We need the piece that holds the mast's top bearing in the frame of a small unmanned helicopter. Five a year.

Take the mast axis and the underside of the servo deck as datums. The bearing is a sealed 20 x 37 x 9, its top face level with the deck's underside; the deck, open to 32 mm, lies on its outer ring. Two upright side plates stand with their inner faces 64 mm apart. On a line 6 mm below the deck each has 4.5 mm holes 21 mm fore and aft of the axis, and a 3 mm dowel 6.5 mm aft of it that projects 7 mm inward. Four M4 deck bolts pass down through the piece on a rectangle 50 (across) by 24.

The bearing brings up to 600 N sideways and 100 N downward. It gets warm, and the outer ring must not creep.

The piece bridges the plates, so it is 64 mm long. I mill it from 6061 plate: five a year pay for no tool, and the seat can be bored square to the faces.

It is 12 mm thick. The seat takes 9, and the 3 mm left below forms a lip with a 32 mm opening, which carries the 100 N. The seat is bored 0.015 under the ring's 37 mm, and the ring goes in with retaining compound, which still holds when warm aluminium has grown.

The side screws lie at mid-thickness, so each M4 thread has 4 mm of metal above and below it. They are 9 deep and end well outside the bearing. A width of 52 mm leaves 5 mm beyond their centres. One blind 3 mm dowel hole at each end fixes the height and the place fore and aft, so the screws only have to clamp. Both dowels lie on one line, though, and the screws' 0.25 mm of play, up to 27.5 mm away, lets the block tilt about it by 0.5°, too much for the bearing. So the side screws are tightened last, once the deck bolts have drawn the block flat against the deck. The deck bolts get plain 4.5 mm holes.

The part in build123d (millimetres):

```python
"""Upper bearing block. The mast is the z axis; z = 0 is the block's underside, 12 mm below the deck's. x runs across, y aft."""

from build123d import *

PITCH = {2.5: 0.45, 3: 0.5, 4: 0.7, 5: 0.8, 6: 1.0, 8: 1.25}
CLEAR = {2.5: 2.9, 3: 3.4, 4: 4.5, 5: 5.5}
LEAD_IN = 0.4
HOUSED = 0.015  # the transmission's bearing seats are N7; the rings are pressed in with retaining compound, which holds when the aluminium is warm
DOWEL_D = 3
DOWEL_DEPTH = 8.5
B6904 = (20, 37, 9)
HALF = 32
UPPER_BLOCK_T, UPPER_BLOCK_SCREW_Y, BLOCK_DOWEL_Y = 12, 21, 6.5
DECK_SCREWS = (50, 24)
X = Vector(1, 0, 0)
Z = Vector(0, 0, 1)
UP = (Align.CENTER, Align.CENTER, Align.MIN)
CUT = Mode.SUBTRACT
BOTH = (-1, 1)


def at(point, way=Z, across=None):
    """A place at point, its z along way and its x along across."""
    return Location(Plane(origin=Vector(point), x_dir=across, z_dir=Vector(way)))


def corners(pattern, z=0, centre=(0, 0)):
    return [Vector(centre[0] + i * pattern[0] / 2, centre[1] + j * pattern[1] / 2, z) for i in BOTH for j in BOTH]


def drill(points, way, d, depth):
    with Locations(*[at(p, way) for p in points]):
        Cylinder(d / 2, depth, align=UP, mode=CUT)


def tap(points, way, d, depth):
    """Blind threads; the tap drill runs two pitches further."""
    drill(points, way, d, depth)
    drill(points, way, d - PITCH[d], depth + 2 * PITCH[d])


def seat(point, way, d, depth):
    """A bored seat with its lead-in."""
    with Locations(at(point, way)):
        Cylinder(d / 2, depth, align=UP, mode=CUT)
        Cone(d / 2 + LEAD_IN, d / 2, LEAD_IN, align=UP, mode=CUT)


def tap_sides(places, d, depth):
    """Threads for the side plates' screws, at (y, z) in both end faces."""
    for s in BOTH:
        tap([(s * HALF, y, z) for y, z in places], -s * X, d, depth)


def dowel_sides(y, z, depth=DOWEL_DEPTH):
    for s in BOTH:
        drill([(s * HALF, y, z)], -s * X, DOWEL_D, depth)


def bearing_block(bearing, thickness, screw_y):
    with BuildPart() as carrier:
        Box(2 * HALF, 2 * screw_y + 10, thickness, align=UP)
        seat((0, 0, thickness), -Z, bearing[1] - HOUSED, bearing[2])
        drill([(0, 0, 0)], Z, bearing[1] - 5, thickness)
        tap_sides([(s * screw_y, thickness / 2) for s in BOTH], 4, 9)
        dowel_sides(BLOCK_DOWEL_Y, thickness / 2)
    return carrier.part


with BuildPart() as carrier:
    add(bearing_block(B6904, UPPER_BLOCK_T, UPPER_BLOCK_SCREW_Y))
    drill(corners(DECK_SCREWS), Z, CLEAR[4], UPPER_BLOCK_T)

result = carrier.part
```
